Please design the seal between a motor's terminal box and its lid. It has to give IP55 and close again after the installer has had the lid off, and it should come away with the lid.

All sizes are from the middle of the box.

- Lid: an eight-sided groove, 70.4 to 79.6 mm across the sides and 85.4 to 94.4 mm across the diagonals. Metal pads at the corners stop the lid, and the groove is then 1.6 mm high.
- Box: a flat rim under the groove. Its inner edge is 73 mm across the sides and 89 mm across the diagonals. Its outer edge is a 79 mm square with corners of 3.5 mm radius.
- Screws: four M4 on a 71 mm square, outside the groove.

Squeeze should be 10 to 25 %. Expect up to 90 °C, and oil splashes from gearboxes nearby. We build 20,000 motors a year, with one gasket each.

The lid's pads fix the closed height at 1.6 mm, so thickness alone sets the squeeze. Sheet of 2 mm gives (2 - 1.6) / 2 = 20 %, inside the range asked.

Rubber keeps its volume when it is pressed. A strip 3.1 mm wide spreads to about 3.1 x 2 / 1.6 = 3.9 mm, and the groove is at least 4.5 mm wide. A strip that filled the groove would have less room to spread and would press back harder on the lid.

The ring is 79 mm across the sides and 94 mm across the diagonals outside, so it lies on the box's rim all the way round. It passes inside the four screws. Water that creeps down a screw hole therefore stays outside the seal.

NBR stands the oil and 90 °C. The section is flat, so the ring is die-cut from sheet and needs no mould. It is glued into the lid's groove, and comes off and goes back with the lid.

CAD program (build123d, mm):

```python
"""Lid gasket. It runs inside the lid's screws"""

from build123d import *

LID_GASKET_T = 2
BOX_W = 79
BOX_WALL = 3
BOX_CORNER = 44.5


def octagon(half, diagonal, radius=3):
    with BuildSketch() as sketch:
        Rectangle(2 * half, 2 * half)
        Rectangle(2 * diagonal, 2 * diagonal, rotation=45, mode=Mode.INTERSECT)
        fillet(sketch.vertices(), radius)
    return sketch.sketch


GASKET_EDGES = [(BOX_W / 2, BOX_CORNER + 2.5, 5), (BOX_W / 2 - BOX_WALL - 0.1, BOX_CORNER - 0.6, 2)]

with BuildPart() as gasket:
    with BuildSketch():
        add(octagon(*GASKET_EDGES[0]))
        add(octagon(*GASKET_EDGES[1]), mode=Mode.SUBTRACT)
    extrude(amount=LID_GASKET_T)

result = gasket.part
```
